Each side of a rail cart rests on a welded box girder. This part is one of the two upright walls of the girder on the side without gas ducts, between the wheels.

Requirements, measured from the middle of the girder's length:
- It fills the 537 mm between the top and the bottom flange.
- It ends at ±2,070 mm, where it is spliced to the walls over the wheels.
- Worst shear is about 80 kN in each wall, with the load close to one axle.
- It should need no stiffeners against shear buckling beyond the girder's own diaphragms.
- Indoor use, painted with the frame.
- 120 a year.

Strength hardly matters here: 80 kN over 537 x 10 mm is 15 MPa. Buckling sets the thickness. An unstiffened S235 web needs no shear buckling check up to a height of 60 times its thickness. At 10 mm the ratio is 54; at 8 mm it would be 67.

The wall has no holes or steps, so it is a plain rectangle of S235 strip, slit to 537 x 10 mm and sawn to 4,140 mm. Laser cutting would add nothing. All shaped features stay in the shorter plates beyond the splices.

CAD program (OpenSCAD, mm):

```openscad
// Web. z runs along the girder from one end of the wall, so the girder's middle is at z = 2070; x is the wall's thickness and y its height.

$fn = 96;

FLANGE_H = 20;
DECK_H = 680;
DECK_T = 12;
RAIL_Z = FLANGE_H;
DECK_Z = RAIL_Z + DECK_H;
UNDER_Z = DECK_Z - DECK_T;
WEB_T = 10;
TOP_T = 16;
SOLE_T = 15;
DEEP_Z = RAIL_Z + 100;
WEB_TOP_Z = UNDER_Z - TOP_T;
SPLICE_Y = 2070;  // from the girder's middle to the butt weld with the wall over the wheel
WEB_H = WEB_TOP_Z - DEEP_Z - SOLE_T;
width = WEB_T;
thickness = WEB_H;
length = 2 * SPLICE_Y;

module bar() {
    linear_extrude(height = length)
        square([width, thickness], center = true);
}

bar();
```
